A bronze key slides in a slot 5 mm wide and must stay against one flank even when the torque on it reverses. This spring pushes on the opposite flank.

Datum: the key's centre line at its flag; x along the slot, y across, z outward.
- The key offers a slit 0.82 mm wide on y = 0, from x = 7.6 to its end at 12.5, open above z = 2.2. The key's top is at z = 4.9.
- The flank to push on lies at y = +2.7.
- Force at the flank: 10 to 11 N, acting about 7.9 mm from the axis of rotation, to give some 83 mNm.
- The slot leaves room up to x = 36 at the end of travel.
- It slides 14 mm each way, greased, and must not dig in either way.
- 360 pieces a year; no press tool.

A leaf fits the long, narrow room beyond the key. I make it 0.8 mm thick to suit the slit and 2.7 mm wide to fill its height. Its root lies in the slit, and it leans 7° across to the flank. Soft solder keeps it there but would creep under a lasting load, so I have it soldered while a jig loads it as in use: the root then bears on bronze at both ends of the slit.

The free arm is about 19.8 mm long. Its stiffness is 3 × 190,000 × 0.115 / 19.8³ = 8.5 N/mm, so 1.24 mm of deflection gives 10.5 N. The stress at the root is 10.5 × 19.8 / 0.288 = 720 MPa. That calls for spring-hard 301 stainless; soft sheet would take a set. The leaf is therefore bent about 4° further than it sits when fitted.

At the far end it turns back by 27° on a 3.2 mm inside radius. The flank meets a rounded skid, which slides both ways without digging in. The tip ends near x = 34.5, inside the slot.

The strip is laser-cut and bent twice, with no press tool. One degree at the first bend changes the force by 2.8 N, so once the leaf is soldered, that bend is set until a gauge reads 10 to 11 N at the fitted height.

The part in CadQuery (millimetres):

```python
"""Key spring, drawn as it sits when fitted; free, its first bend is about 11 degrees, not 7.
Soldered into the key's slit. Its skid rides on one flank of the key way (the slot) and holds the key's pad on the other when the torque on the key reverses.
That torque is 49 to 70 mNm with the machine's payload centred; the spring gives 83 mNm."""

import math
import cadquery as cq

KEY_W = 4.6
KEY_H = 4.9
KEY_FLOOR = 2.2
KEY_WAY_W = 5
LEAF_T, LEAF_R, LEAF_ROOT, LEAF_BEND, LEAF_TIP = 0.8, 3.2, 8.1, 13.2, 2
LEAF_LEAN = 7
LEAF_TURN = 27


def polar(r, angle, side=0.0):
    """The point r out along angle, and side to the left of that line."""
    c, s = math.cos(math.radians(angle)), math.sin(math.radians(angle))
    return r * c - side * s, r * s + side * c


KEY_WAY_Y = (-KEY_W / 2, KEY_WAY_W - KEY_W / 2)  # the flanks for the key's pad, which takes the torque of lifting, and for its spring
LEAF_W, LEAF_MID_R = KEY_H - KEY_FLOOR, LEAF_R + LEAF_T / 2
LEAF_CROWN = LEAF_MID_R * (math.tan(math.radians(LEAF_TURN / 2)) * math.sin(math.radians(LEAF_LEAN)) + math.cos(math.radians(LEAF_LEAN)) - 1)  # the skid's arc lies this far inside its corner
LEAF_ARM = (LEAF_CROWN + KEY_WAY_Y[1] - LEAF_T / 2) / math.sin(math.radians(LEAF_LEAN))

bend = cq.Vector(LEAF_BEND, 0)
knee = bend + cq.Vector(*polar(LEAF_ARM, LEAF_LEAN))


def flank(side):
    """The ends of the lines and arcs along one face of the leaf, from root to tip."""
    bend_t = LEAF_MID_R * math.tan(math.radians(LEAF_LEAN / 2))  # from each corner to the ends of its arc
    knee_t = LEAF_MID_R * math.tan(math.radians(LEAF_TURN / 2))
    points = [
        cq.Vector(LEAF_ROOT, side),
        bend + cq.Vector(*polar(-bend_t, 0, side)),
        bend + cq.Vector(*polar(bend_t, LEAF_LEAN, side)),
        knee + cq.Vector(*polar(-knee_t, LEAF_LEAN, side)),
        knee + cq.Vector(*polar(knee_t, LEAF_LEAN - LEAF_TURN, side)),
        knee + cq.Vector(*polar(LEAF_TIP, LEAF_LEAN - LEAF_TURN, side)),
    ]
    return [(p.x, p.y) for p in points]


right, left = flank(-LEAF_T / 2), flank(LEAF_T / 2)
leaf = (
    cq.Workplane("XY", origin=(0, 0, KEY_FLOOR))
    .moveTo(*right[0])
    .lineTo(*right[1])
    .tangentArcPoint(right[2], relative=False)
    .lineTo(*right[3])
    .tangentArcPoint(right[4], relative=False)
    .lineTo(*right[5])
    .lineTo(*left[5])
    .lineTo(*left[4])
    .tangentArcPoint(left[3], relative=False)
    .lineTo(*left[2])
    .tangentArcPoint(left[1], relative=False)
    .lineTo(*left[0])
    .close()
    .extrude(LEAF_W)
)

result = leaf
```
